- Closes the open side of a small pump impeller, so that water doesn't slip back over its vanes.
- Datum: impeller axis; z = 0 on the back disc's inner face, counted toward the inlet.
- The impeller is glass-filled polypropylene, 48 mm across. Seven swept vanes run from radius 16 to 23.9 mm and end at z = 14.
- A slower plate faces it at z = 16.5, with an inlet hole of radius 19 mm.
- It turns at about 2,430 rpm and passes 100 l/min.
- It must stay on for good; fine sand passes through.
- 30,000 a year.

To stay on for good, the ring is welded, and that settles the material: the impeller's own glass-filled polypropylene. It is a flat ring, 2 mm thick, 36 mm in the bore and 48.6 mm outside. Seven grooves, 0.5 mm deep, take the ends of the vanes. They place the ring for welding and stop it from turning. With exactly the vanes' outline and depth, two mouldings might not go together, and the weld would have nothing to melt. So the grooves are 0.1 mm larger all round, with a ridge 0.3 mm high and 0.6 mm wide along each floor for ultrasonic welding. The ridge melts until the vane stands on the floor. Its section, 0.09 mm², finds room in the play on the vane's two sides: 2 x 0.1 x 0.5 = 0.1 mm².

The lower face stays 1 mm from the plate, enough for fine sand. The bore is 1 mm smaller in radius than the inlet hole, so the ring's edge overhangs the inlet. That doesn't close the gap to the plate: 119 mm² stay open all round, against 1,018 mm² in the bore, and some water leaks back there. The piece is moulded with its flat side on the parting line, and the grooves lie in one half of the mould, so they keep their pitch.

The part in FreeCAD (millimetres):

```python
"""Impeller shroud. The ring that closes the impeller's lower side; the vanes are welded into its grooves.

Here z counts upward, away from the inlet: the back disc's inner face is at z = 197.5, and the ring lies at 182 to 184.
"""

import FreeCAD as App
import Part
from FreeCAD import Vector
from math import atan2, cos, radians, tan

RIB_DRAFT = 0.6
EYE_R = 19
IMPELLER_R = 24
IMPELLER_TOP = 199.5
VANES = 7
IMPELLER_VANE = [(15.7, -0.4), (18.2, -6.1, 46), (19.4, -12.4), (21.2, -12), (20, -5.6, 47.5), (17.3, 0.4)]  # swept back, so that it meets the water edge on
IMPELLER_DECK = IMPELLER_TOP - 2
SHROUD_Z = (182, 184)
WELD_PLAY = 0.1  # round each vane in its groove; it also takes the melt
WELD_RIDGE = 0.3  # height and half the width of the ridge on a groove's floor, which melts until the vane stands on the floor
VANE_ARC = (-25.8, -19.9, 46.74)  # centre (x, y) and radius of a vane's middle line


def sketch(corners, z=0, inset=0):
    """A wire through counterclockwise corners at height z, drawn in by inset."""
    points = [Vector(c[0], c[1], z) for c in corners]
    ends = []
    for k, point in enumerate(points):
        a = (point - points[k - 1]).normalize()
        b = (points[(k + 1) % len(points)] - point).normalize()
        turn = atan2(a.cross(b).z, a.dot(b))
        corner = point + Vector(-a.y - b.y, a.x + b.x, 0) * (inset / (1 + a.dot(b)))
        if len(corners[k]) > 2:
            radius = corners[k][2] - inset * (1 if turn > 0 else -1)
            reach, rise = radius * tan(abs(turn) / 2), radius * (1 / cos(turn / 2) - 1)
            ends.append((corner - a * reach, corner + (b - a).normalize() * rise, corner + b * reach))
        else:
            ends.append((corner,))
    edges = []
    for here, after in zip(ends, ends[1:] + ends[:1]):
        if len(here) == 3:
            edges.append(Part.Arc(*here).toShape())
        edges.append(Part.LineSegment(here[-1], after[0]).toShape())
    return Part.Wire(edges)


def make_vane(play=0):
    """One vane of the impeller; with play, the room that it needs."""
    foot, deck = SHROUD_Z[1] - 0.5, IMPELLER_DECK
    narrowing = (deck - foot) * tan(radians(RIB_DRAFT))
    vane = Part.makeLoft([sketch(IMPELLER_VANE, deck, -play), sketch(IMPELLER_VANE, foot, narrowing - play)], True, True)
    radius = IMPELLER_R - 0.1 + play
    return vane.common(Part.makeCone(radius - narrowing, radius, deck - foot, Vector(0, 0, foot)))


def polar(shape):
    """Copies of shape, one for each vane."""
    return [shape.rotated(Vector(0, 0, 0), Vector(0, 0, 1), k * 360 / VANES) for k in range(VANES)]


low, top = SHROUD_Z
shroud = Part.makeCylinder(IMPELLER_R + 0.3, top - low, Vector(0, 0, low))
shroud = shroud.cut(Part.makeCylinder(EYE_R - 1, top - low + 2, Vector(0, 0, low - 1)))
shroud = shroud.cut(polar(make_vane(WELD_PLAY)))

# a ridge along each groove's floor, for the weld to melt
x, y, r = VANE_ARC
floor = top - 0.5
profile = Part.makePolygon([
    Vector(r - WELD_RIDGE - 0.1, 0, floor - 0.1),
    Vector(r + WELD_RIDGE + 0.1, 0, floor - 0.1),
    Vector(r, 0, floor + WELD_RIDGE),
    Vector(r - WELD_RIDGE - 0.1, 0, floor - 0.1),
])
ridge = Part.Face(profile).revolve(Vector(0, 0, 0), Vector(0, 0, 1), 360).translated(Vector(x, y, 0))
ridge = ridge.common(Part.makeBox(6, 7.7, top - low, Vector(16, -11.7, low)))
shroud = shroud.fuse(polar(ridge)).removeSplitter()

result = shroud
Part.show(result)
```
